A workshop cart has a sheet-steel tray at the bottom, hung between four square legs. This part joins the tray to one leg.

Datum: the leg's inner vertical edge, at bolt height. The leg fills the first 22.2 mm in +x and +y. Its edges are rounded to a radius of 2.5 mm; the datum is where the two inner faces would meet.

- One M6 bolt runs through the leg along x, at y = 11.1.
- The tray is 1.2 mm steel. Its two walls meet the leg with their outer faces flush with the leg's outer faces: one runs off in -x from x = 0, the other in -y from y = -0.5.
- The tray's floor is 33.8 below the bolt, its rim 33 above.
- The part is fixed permanently to the tray. The leg is then slid in along x.
- Load: 300 N down, if all the cargo stands in this corner.
- Wet floor, painted after joining.
- 16,000 a year.

The part must reach two tray walls and pass round the inside of the leg, so it is one strip with four flats: tab, leg face, leg face, tab. I make it from 1.21 mm DC01; 16,000 a year pays for a blanking die and forming tools.

The tabs lie against the inner faces of the tray's walls and run 20 mm out from the leg, which leaves flat metal for welds. The flat at x = 0 touches the leg and has a 6.6 mm hole for the bolt. At 300 N the bolt bears on it with 300 / (6 x 1.21) = 41 MPa, which is low for this steel.

The other leg face gets 0.5 mm of clearance, in line with the tray wall's end, so the leg slides in along x without scraping. The strip is 66 mm high: it ends level with the tray's rim and stands 0.8 mm clear of the floor. Inside bend radii are one thickness.

The part in build123d (millimetres):

```python
"""Tray corner. Wraps two faces of a leg, whose inner edge is the origin, and laps both walls of the tray."""

from build123d import *

GA18 = 1.21
M6_HOLE = 6.6
TUBE = 22.225
TRAY_H = 68
CORNER_TAB = 20
LEG_PLAY = 0.5


def facing(at, way):
    return Plane(origin=at, z_dir=way).location


def strip(points, t, radius=None):
    """Section of folded sheet about its middle line; the inside radius is one thickness unless given."""
    with BuildLine() as middle:
        FilletPolyline(*points, radius=(radius or t) + t / 2) if len(points) > 2 else Line(*points)
    with BuildSketch() as section:
        for edge in middle.edges():
            left, right = ([round(edge @ u + (edge % u).rotate(Axis.Z, turn) * t / 2, 5) for u in (0, 0.5, 1)] for turn in (90, -90))
            with BuildLine():
                for side in (left, right):
                    Line(side[0], side[2]) if edge.geom_type == GeomType.LINE else ThreePointArc(*side)
                Line(left[0], right[0])
                Line(left[2], right[2])
            make_face()
    return section.sketch


def fold(plane, points, t, length, radius=None):
    """A folded section on a plane, run out evenly to both sides."""
    with BuildPart() as folded:
        with BuildSketch(plane):
            add(strip(points, t, radius))
        extrude(amount=length / 2, both=True)
    return folded.part


wall, x, y = TUBE - 1.5 * GA18, -GA18 / 2, -LEG_PLAY - GA18 / 2
with BuildPart() as corner:
    add(fold(Plane.XY, [(-CORNER_TAB, wall), (x, wall), (x, y), (wall, y), (wall, -CORNER_TAB)], GA18, TRAY_H - 2))
    with Locations(facing((0, TUBE / 2, 0), (1, 0, 0))):
        Hole(M6_HOLE / 2, 2 * GA18)

result = corner.part
```
